A track drive shaft has its outer bearing on an arm plate, which stands further out than the track frame's side plate. Design the piece that joins the two plates.
- The plates are parallel, 4.76 mm thick, with 19.05 mm between their facing sides.
- They overlap in a strip 22 mm wide, from 92 to 114 mm from the shaft's axis. The strip is about 90 mm long, square to the arm.
- The arm points forward and 40° down from the shaft.
- Belt pull at peak torque, with preload, pushes the bearing with up to 2 kN: forward and about 40° down in forward drive, and nearly straight forward in reverse.
- It is welded to both plates and works in mud and water.
- Eighty are needed each year.

A length of 19.05 mm square tube fills the gap exactly, so the weldment needs no spacer or machining. It also fits inside the 22 mm overlap, and its rounded corners leave a groove for the weld along each edge. I saw it 88 mm long to use nearly the whole strip.

In forward drive, the whole pull of 2,000 N runs along the arm and racks the tube sideways. Each of the two walls between the plates takes 1,000 N and bends over half its height, about 8 mm. With 3 mm walls that gives 1,000 × 8 / (88 × 3² / 6) = 61 MPa. In reverse, the part across the arm also twists the joint and loads the tube's ends hardest; that is to be tested. A 1.5 mm wall would reach about 270 MPa from forward drive alone, over the 235 MPa at which S235 yields, so I take the thick tube. S235 welds readily to the plates and is painted with them.

The part in CadQuery (millimetres):

```python
"""Arm step."""

import cadquery as cq

TUBE = 19.05
HEAVY_WALL = 3
STEP_R = 4
ARM_W = 88
length = ARM_W
size = TUBE
wall = HEAVY_WALL
r = STEP_R

bore = (
    cq.Workplane("XY")
    .rect(size - 2 * wall, size - 2 * wall)
    .extrude(length)
    .edges("|Z")
    .fillet(r - wall)
)

result = (
    cq.Workplane("XY")
    .rect(size, size)
    .extrude(length)
    .edges("|Z")
    .fillet(r)
    .cut(bore)
)
```
